The bar forms the top right edge of a vehicle's load bay and carries a small arm on a turntable. It is used indoors, and one is made a year.

Datum: x from mid-length, forward; y from the centreline, toward the bay; z from the underside.

- Fill x ±300, y ±30, with the top at z 18.
- 4 × 50 wood screws hold it down at x -255, -5 and 235, y 0. The last lies under the turntable's flat base.
- The base has 2.9 × 16 screws at x 221 and 291, y -18 and 20, through 4 mm.
- Four M3 heads, 5.7 mm across and 1.7 high, hang below the base at x 236 and 276, y -19 and 21.
- On the bay face, at z 9, 2.9 × 13 screws enter at x -216, 18, 252 and 285.
- The arm tips the base with 1 N m.

A planed spruce batten already has the right section and holds wood screws, so it only needs sawing to 600 mm and drilling in a jig.

The tipping moment, taken over the narrow 38 mm screw spacing, pulls two screws with 1000 / 38 = 26 N, or 13 N each. The screws reach 12 mm into the wood. Their 2.1 mm pilots are 14 mm deep and leave 4 mm below.

The three holding-down holes are 4.5 mm with 8 mm countersinks, so the head at x 235 stays below the turntable's base. Four pockets, 8 mm across and 3 mm deep, swallow the M3 heads, and the base lies flat.

The bay-side pilots are also 14 mm deep. The one at x 285 passes the base screw's pilot at x 291 with about 4 mm of wood between them.

CAD program (build123d, mm):

```python
"""Right bar."""

from build123d import *

LENGTH, WIDTH, TOP = 600, 360, 375
THICK_PLY = 18
BAR_WIDTH = 60
BAR_Y = (WIDTH - BAR_WIDTH) / 2
BAR_SCREW_X = (-255, -5, 235)
BAY_STOP_X = 298
BAY_STOP_HOLE = 13
RUNNER_X = 18
RUNNER_PITCH = 234
RUNNER_SCREW_Z = TOP - 9
CLEAR = {2: 2.2, 3: 3.2, 3.5: 3.8, 4: 4.5, 5: 5.5, 6: 6.6, 8: 9, 10: 11}
PILOT = {3: 2.1, 3.5: 2.5, 4: 2.8}
TURN_X, TURN_Y = 256, -149
BASE_SCREWS = (70, 38)
HOUSING_SCREWS = 40
HEAD_RELIEF = (8, 3)  # room in the bar for the heads under the base plate


def corners(length, width, x=0, y=0):
    return [(x + i * length / 2, y + j * width / 2) for i in (-1, 1) for j in (-1, 1)]


UP = (Align.CENTER, Align.CENTER, Align.MIN)
DOWN = (Align.CENTER, Align.CENTER, Align.MAX)


def drill(points, d, z=0, depth=None, sunk=None, way=(0, 0, 1)):
    """Holes from the face that looks along way. A point is (x, y) at height z, or (x, y, z)."""
    with Locations(*[Plane((*p, z)[:3], z_dir=way).location for p in map(tuple, points)]):
        if sunk:
            Cone(d / 2, sunk / 2, (sunk - d) / 2, align=DOWN, mode=Mode.SUBTRACT)
        if depth:
            Cylinder(d / 2, depth, align=DOWN, mode=Mode.SUBTRACT)
        else:
            Hole(d / 2)


RUNNER_SCREW_X = [RUNNER_X + k * RUNNER_PITCH for k in (-1, 0, 1)]


def top_bar(bay):
    """bay is the side, +1 or -1 in y, that carries the runner."""
    with BuildPart() as bar:
        Box(LENGTH, BAR_WIDTH, THICK_PLY, align=UP)
        drill([(x, 0) for x in BAR_SCREW_X], CLEAR[4], THICK_PLY, sunk=8)
        drill([(x, bay * BAR_WIDTH / 2) for x in RUNNER_SCREW_X + [BAY_STOP_X - BAY_STOP_HOLE]], PILOT[3], RUNNER_SCREW_Z - TOP + THICK_PLY, 14, way=(0, bay, 0))
    return bar.part


with BuildPart() as bar:
    add(top_bar(1))
    drill(corners(*BASE_SCREWS, TURN_X, TURN_Y + BAR_Y), PILOT[3], THICK_PLY, 14)
    drill(corners(HOUSING_SCREWS, HOUSING_SCREWS, TURN_X, TURN_Y + BAR_Y), HEAD_RELIEF[0], THICK_PLY, HEAD_RELIEF[1])

result = bar.part
```
